In a three-axis camera mount, this part links the roll motor behind the camera to the pitch motor beside it.

Origin: the camera's centre, x toward the pitch motor, y backward, z up. The camera is a ball of 33.5 mm radius, cut flat at x 32 for the pitch motor's turning face, and goes in from -x. The roll motor's turning face is at y 44: three M2 threads on a 12 mm circle, 6 mm bore. The pitch motor, 32 mm across and 14 mm long, stands with its fixed face at x 46: three M2 threads on a 19 mm circle, 6 mm bore. A separate arm for the camera's other side joins at x -28, with 2.4 mm holes at y 40, z ±7 for tapping screws. Four leads up to 1.2 mm go from bore to bore.

Roll must stop at ±87° against the sides of the fixed neck, 17 mm wide, which rises from the roll axis behind y 45.5. The neck's round housing for the roll motor, 37 mm across, starts at y 45.5 too, and the stops must clear it. Torque peaks at 0.2 N m. Outdoors, 100 a year.

The loads are tiny: 0.2 N m against a stop some 22 mm out is about 9 N. The difficulty is shape, with a bent arm, a motor cup, a hidden cable way and stops in one piece. At 100 a year I print it in PA12 powder and paint it.

The arm is 8 mm thick and 24 mm high. Its back wall starts at y 36, 2.5 mm clear of the ball, and cuts the corner to the pitch motor. There a cup, bored 33.2 mm, shields the motor. The other end stops at x -28 with two 1.7 mm screw holes, since a closed fork could not take the camera from the side.

Leads lie in a groove along the outer face, 4.2 mm wide and 5.4 mm deep, with a rebate for a cover, so they can be laid in instead of threaded. Two lugs on the back reach y 50, overlap the neck by 4.5 mm and meet its sides at 87°. The M2 heads sit in counterbores.

The part in OpenSCAD (millimetres):

```openscad
// Roll yoke.

$fn = 96;
eps = 0.01;

ROLL_Y = 58;
PITCH_X = 46;
SERVO_D = 32;
SERVO_L = 14;
SERVO_BORE = 6;
STATOR_CIRCLE = 19;
ROTOR_CIRCLE = 12;
CAN_R = 18.5;
BALL_R = 33.5;
YOKE_X = 50;
YOKE_H = 24;
YOKE_SPLIT = -28;
NECK_W = 17;
back = ROLL_Y - SERVO_L;
YOKE_WAY = [[0, back], [33, back], [YOKE_X, back - 17], [YOKE_X, 0]];
YOKE_INSIDE = [[0, back - 8], [30, back - 8], [YOKE_X - 8, back - 20], [YOKE_X - 8, 0]];
YOKE_BEND_R = 9;
INSIDE_BEND_R = 4;
DUCT_W = 4.2;
DUCT_DEPTH = 5.4;
COVER_W = 9;
COVER_T = 1.2;
COVER_PAST = 6;
YOKE_COVER_X = 17;
ROLL_STOP = 87;
ROLL_LUG = [19, 26, 6];
SCREW_CLEAR = 2.4;
SCREW_HEAD = 4.3;
YOKE_SCREWS = [for (z = [-7, 7]) [back - 4, z]];

function circle_of(d, count, start = 0) =
    [for (k = [0 : count - 1]) d / 2 * [cos(start + 360 * k / count), sin(start + 360 * k / count)]];

STATOR_HOLES = circle_of(STATOR_CIRCLE, 3, 270);
ROTOR_HOLES = circle_of(ROTOR_CIRCLE, 3);

// The area under a way with rounded bends, run on past both of its ends; inset shrinks it.
module under(way, radius, inset = 0) {
    offset(r = radius - inset)
        offset(delta = -radius)
            polygon([[-40, way[0].y], way[1], way[2], [way[3].x, -40], [-40, -40]]);
}

module window(x0, x1, y0, y1) {
    translate([x0, y0]) square([x1 - x0, y1 - y0]);
}

// Drills at the places, between two heights.
module holes(places, d, z0, z1) {
    for (p = places)
        translate([p.x, p.y, z0]) cylinder(d = d, h = z1 - z0);
}

// The gimbal motors' frames, z from the stator's face toward the rotor.
module roll_servo() {
    translate([0, ROLL_Y, 0]) rotate([90, 0, 0]) children();
}

module pitch_servo() {
    translate([PITCH_X, 0, 0]) rotate([0, -90, 0]) children();
}

// Counterbored holes whose heads seat at that height; way 1 from the rotor's side, -1 from the stator's.
module servo_screws(places, seat, way) {
    holes(places, SCREW_CLEAR, seat - 6, seat + 6);
    head = way > 0 ? seat : seat - 8;
    holes(places, SCREW_HEAD, head, head + 8);
}

// A layer under the outer face of the arm, down to a depth; start and end count from the two motors' axes.
module strip(depth, width, start = 0, end = 0) {
    translate([0, 0, -width / 2])
        linear_extrude(width)
            intersection() {
                difference() {
                    under(YOKE_WAY, YOKE_BEND_R, -1);
                    under(YOKE_WAY, YOKE_BEND_R, depth);
                }
                window(start, 100, end, 100);
            }
}

// The leads' way, and the rebate for its cover.
module groove() {
    strip(DUCT_DEPTH, DUCT_W);
    strip(COVER_T, COVER_W + 0.4, YOKE_COVER_X - 0.2, -COVER_PAST - 0.2);
}

module arm() {
    translate([0, 0, -YOKE_H / 2])
        linear_extrude(YOKE_H)
            intersection() {
                difference() {
                    under(YOKE_WAY, YOKE_BEND_R);
                    under(YOKE_INSIDE, INSIDE_BEND_R);
                }
                window(YOKE_SPLIT, 100, 0, 100);
            }
}

// The pitch motor's cup, still solid.
module cup() {
    edge_r = 1.5;
    rotate([90, 0, 90])
        rotate_extrude()
            polygon(concat(
                [[0, BALL_R], [CAN_R, BALL_R], [CAN_R, 41], [CAN_R - 0.6, 41.5], [CAN_R, 42]],
                [for (a = [0 : 7.5 : 90])
                    [CAN_R - edge_r + edge_r * cos(a), YOKE_X - edge_r + edge_r * sin(a)]],
                [[0, YOKE_X]]
            ));
}

module lugs() {
    near = ROLL_LUG[0];
    far = ROLL_LUG[1];
    high = ROLL_LUG[2];
    lug = concat(
        [[near, -YOKE_H / 2], [far, -YOKE_H / 2]],
        [for (x = [far, near]) [x, (x * cos(ROLL_STOP) - NECK_W / 2) / sin(ROLL_STOP)]]
    );
    for (s = [-1, 1])  // meet the neck's sides
        translate([0, back + high, 0])
            rotate([90, 0, 0])
                linear_extrude(high + eps)
                    polygon([for (p = lug) [s * p.x, p.y]]);
}

difference() {
    union() {
        arm();
        cup();
        lugs();
    }
    pitch_servo() holes([[0, 0]], SERVO_D + 1.2, 0, SERVO_L);
    groove();
    roll_servo() holes([[0, 0]], SERVO_BORE, SERVO_L - eps, SERVO_L + DUCT_DEPTH);
    pitch_servo() holes([[0, 0]], SERVO_BORE, PITCH_X - YOKE_X - eps, eps);
    roll_servo() rotate(180) servo_screws(ROTOR_HOLES, SERVO_L + 3, 1);
    pitch_servo() servo_screws(STATOR_HOLES, -2, -1);
    translate([YOKE_SPLIT, 0, 0])
        rotate([90, 0, 90])
            holes(YOKE_SCREWS, 1.7, -eps, 9);
}
```
